Design the cage that spaces one row of 17 steel balls, 2.5 mm across, in a linear guide. There are two rows in a slide, so 6,000 cages a year.

The balls run between a moving table and a fixed track. Datum is the line through the ball centres. The two faces stand 0.6 mm either side of it. Each has a groove, open to 1.8 mm wide at 0.85 mm from the line. Above and below the line there is 2.8 mm of free height. At full stroke, table and track overlap by only 60.6 mm, and the whole cage must stay inside that.

It travels 25 mm at up to 0.4 m/s and carries no load beyond its own balls. Fitters load the balls by hand and slide the full cage in from the end, so balls mustn't drop out. Light grease, 0 to 60 °C.

A long row resists pitch best, so the cage uses nearly all the overlap: 59 mm, with 0.8 mm spare at each end. Balls at 3.4 mm pitch span 54.4 mm between the outer centres, and 2.7 mm pockets leave 0.7 mm of web between them.

The strip is 4.3 mm high and 0.9 mm thick, 0.15 mm clear of each face. A rib on each side brings the thickness to 1.7 mm and runs in the grooves with 0.3 mm of room, which keeps the cage at the right height.

It is moulded in acetal, which is slippery and springy enough for balls to snap in. Each pocket has one lip on the table's side at one end and one on the track's side at the other. Each mould half forms the end of the pocket that is open toward it, and the halves shut off on a 5° slant, so nothing is undercut and the mould needs no slides.

The part in CadQuery (millimetres):

```python
"""Ball cage. A flat strip along y, with a rib on each side that runs in the grooves. Each pocket has a lip at one end above and at the other below,
and its ball clicks in past one of them. The ball centres lie on the y axis. The cage is drawn lying flat: z runs across the gap between table and track,
and x is the height, so in the slide it stands on edge."""

import math

import cadquery as cq

BALL_COUNT = 17
BALL_PITCH = 3.4
CAGE_L, CAGE_H, CAGE_T, CAGE_POCKET_D = 59, 4.3, 0.9, 2.7
CAGE_RIB_T, CAGE_RIB_W, CAGE_RIB_ROOT, CAGE_SHUT_OFF = 1.7, 1.2, 1.8, 5
UPWARD = 0
DOWNWARD = 180

BALL_YS = [(k - (BALL_COUNT - 1) / 2) * BALL_PITCH for k in range(BALL_COUNT)]


def pocket_half():
    """One half of a ball's pocket: open straight upward, and cupped below. The other half is the same turned over, so neither is undercut."""
    r = CAGE_POCKET_D / 2
    low = math.asin(CAGE_T / r)
    pocket = (
        cq.Workplane("YZ")
        .moveTo(0, -CAGE_T)
        .lineTo(r * math.cos(low), -CAGE_T)
        .threePointArc((r * math.cos(low / 2), -r * math.sin(low / 2)), (r, 0))
        .lineTo(r, CAGE_T)
        .lineTo(0, CAGE_T)
        .close()
        .revolve(360, (0, 0, 0), (0, 1, 0))
    )
    size = CAGE_POCKET_D
    lean = size * math.tan(math.radians(CAGE_SHUT_OFF))
    side = (
        cq.Workplane("YZ")
        .polyline([(lean, size), (-size, size), (-size, -size), (-lean, -size)])
        .close()
        .extrude(size, both=True)
    )
    return pocket.intersect(side)


strip = cq.Workplane("XY").box(CAGE_H, CAGE_L, CAGE_T).edges("|Z").fillet(0.8)

half = [(CAGE_RIB_ROOT / 2, CAGE_T / 2), (CAGE_RIB_W / 2, CAGE_RIB_T / 2), (-CAGE_RIB_W / 2, CAGE_RIB_T / 2), (-CAGE_RIB_ROOT / 2, CAGE_T / 2)]
ribs = (
    cq.Workplane("XZ")
    .polyline(half + [(-x, -z) for x, z in half])
    .close()
    .extrude(CAGE_L / 2, both=True)
)

cage = strip.union(ribs)
for way in (UPWARD, DOWNWARD):
    pocket = pocket_half().rotate((0, 0, 0), (1, 0, 0), way).val()
    pockets = (
        cq.Workplane("XY")
        .pushPoints([(0, y) for y in BALL_YS])
        .eachpoint(lambda loc: pocket.moved(loc))
    )
    cage = cage.cut(pockets)

result = cage
```
